- Forms the ceiling and rear wall of an incubator's chamber. The air duct's panels, evaporator and heater hang on it.
- Datum: floor, middle of the case front; x right, y back, z up, in mm. Chamber faces: ceiling z 1780, rear y 495.
- Side walls at x ±235; front frame's rear face at y 10.8; the floor panel's upper edge meets the rear wall at z 380.
- M4 screws in the rear wall: x ±181 at z 480, 1080, 1190, 1530; x ±211 at z 460, 1590, 1670.5, 1738.
- The heaviest panel is about 4 kg (0.57 x 1.21 m of 0.8 mm steel), on four screws.
- Cable tubes of 18 mm through the ceiling at (±120, 458) and (0, 120). A 30 g lamp takes 3.5 mm tapping screws at (±28, 120).
- Foam, 48 mm thick at the rear, bonds behind.
- 3 to 70 °C, condensate, 70% ethanol. Yearly: 400.

Ceiling and rear wall are one sheet with a single bend, so the upper rear corner has no seam to weld or leak. 304 stainless stands the condensate and ethanol. At 0.8 mm it is stiff enough once foam has bonded to it, and laser and brake need no tooling.

The sheet is 470 mm wide and fits between the side walls, which cover its cut edges for welding.

Each screw carries little: 4 x 9.81 / 4 = 10 N under the heaviest panel. But 0.8 mm holds barely one turn of M4, so the rear wall has sixteen 6 mm holes for rivet nuts. These are closed at the end, which keeps foam off their threads and the chamber's moisture out of the foam.

The cable tubes pass 18.3 mm holes. The lamp is light enough for tapping screws in 2.7 mm pilots.

The model, in build123d:

```python
"""Liner back."""

from math import radians, tan
from build123d import *

SKIN = 0.8
GAUGE = 1
PLATE = 4
PILOT = 2.7
NUT_D = 6
WALL_X, WALL_Y, FLOOR, CEILING = 235, 495, 160, 1780
STEP_Y, STEP_Z = 295, 340
REBATE = 10
LINER_Y = REBATE + SKIN
BAFFLE_X = 200
BAFFLE_Y = 430
BAFFLE_LOW = 420
BAFFLE_TOP = 1630
CARRIER_X = 170
COIL_Y = 473
COIL_D = 8
CARRIER_Y = COIL_Y - COIL_D / 2 - GAUGE
COLD_Z, WARM_Z = (440, 1120), (1150, 1570)
DUCTS = [(-120, 458), (120, 458)]
LAMP = (0, 120)
LAMP_PITCH = 56
DUCT_D = 18
LAMP_SCREWS = [(s * LAMP_PITCH / 2, LAMP[1]) for s in (-1, 1)]
HATS = {"cold": (CARRIER_X, CARRIER_Y, COLD_Z, GAUGE), "warm": (CARRIER_X, CARRIER_Y, WARM_Z, GAUGE),
        "baffle": (BAFFLE_X, BAFFLE_Y, (BAFFLE_LOW, BAFFLE_TOP), SKIN), "fan": (BAFFLE_X, BAFFLE_Y, (BAFFLE_TOP + 0.5, CEILING - 2), SKIN)}
HAT_SCREWS = {name: [(s * (half + 11), z) for s in (-1, 1) for z in (span[0] + 40, span[1] - 40)] for name, (half, _, span, _) in HATS.items()}
WALL_SCREWS = sum(HAT_SCREWS.values(), [])


def push(face, axis, span, mode=Mode.ADD):
    """Extrudes a section along an axis."""
    plane = {"X": Plane.YZ.offset(span[0]), "Y": Plane.XZ.offset(-span[0]), "Z": Plane.XY.offset(span[0])}[axis]
    extrude(plane * face, span[1] - span[0], dir=getattr(Axis, axis).direction, mode=mode)


def slab(axis, span, size, places=((0, 0),), r=0, mode=Mode.ADD):
    """Rounds of one diameter, or rectangles of one size, at each place."""
    with BuildSketch(mode=Mode.PRIVATE) as section:
        with Locations(*places):
            if not isinstance(size, tuple):
                Circle(size / 2)
            elif r:
                RectangleRounded(*size, r)
            else:
                Rectangle(*size)
    push(section.sketch, axis, span, mode)


def cut(axis, span, size, places=((0, 0),), r=0):
    slab(axis, span, size, places, r, Mode.SUBTRACT)


def pierce(axis, at, size, places, r=0):
    """Holes through the sheet that lies at this coordinate."""
    cut(axis, (at - PLATE, at + PLATE), size, places, r)


def bent(points, radii):
    """Lines through the points, with an arc at each corner."""
    points = [Vector(p) for p in points]
    edges, at = [], points[0]
    for before, corner, after, r in zip(points, points[1:], points[2:], radii):
        a, b = (corner - before).normalized(), (after - corner).normalized()
        back = r * tan(radians(a.get_angle(b) / 2))
        if (corner - a * back - at).length > 0.001:
            edges.append(Edge.make_line(at, corner - a * back))
        at = corner + b * back
        edges.append(Edge.make_tangent_arc(corner - a * back, a, at))
    return edges + [Edge.make_line(at, points[-1])]


def fold(axis, span, points, t=SKIN, r=0):
    """Sheet with square bends of inside radius r, or else t; the metal lies left of the line through the points."""
    points, r = [Vector(p) for p in points], r or t
    lefts = [Vector(0, 0, 1).cross(b - a).normalized() * t for a, b in zip(points, points[1:])]
    other = [p + a + b for p, a, b in zip(points, [Vector(), *lefts], [*lefts, Vector()])]
    radii = [r + t if a.cross(b).Z > 0 else r for a, b in zip(lefts, lefts[1:])]
    ends = [Edge.make_line(points[k], other[k]) for k in (0, -1)]
    push(Face(Wire(bent(points, radii) + bent(other, [2 * r + t - q for q in radii]) + ends)), axis, span)


LINER_LINE = [(LINER_Y, CEILING), (WALL_Y, CEILING), (WALL_Y, STEP_Z), (STEP_Y, STEP_Z), (STEP_Y, FLOOR), (LINER_Y, FLOOR)]
LINER_SEAM = (WALL_Y, STEP_Z + 40)

with BuildPart() as back:
    fold("X", (-WALL_X, WALL_X), LINER_LINE[:2] + [LINER_SEAM])
    pierce("Z", CEILING, DUCT_D + 0.3, DUCTS + [LAMP])
    pierce("Z", CEILING, PILOT, LAMP_SCREWS)
    pierce("Y", WALL_Y, NUT_D, WALL_SCREWS)

result = back.part
```
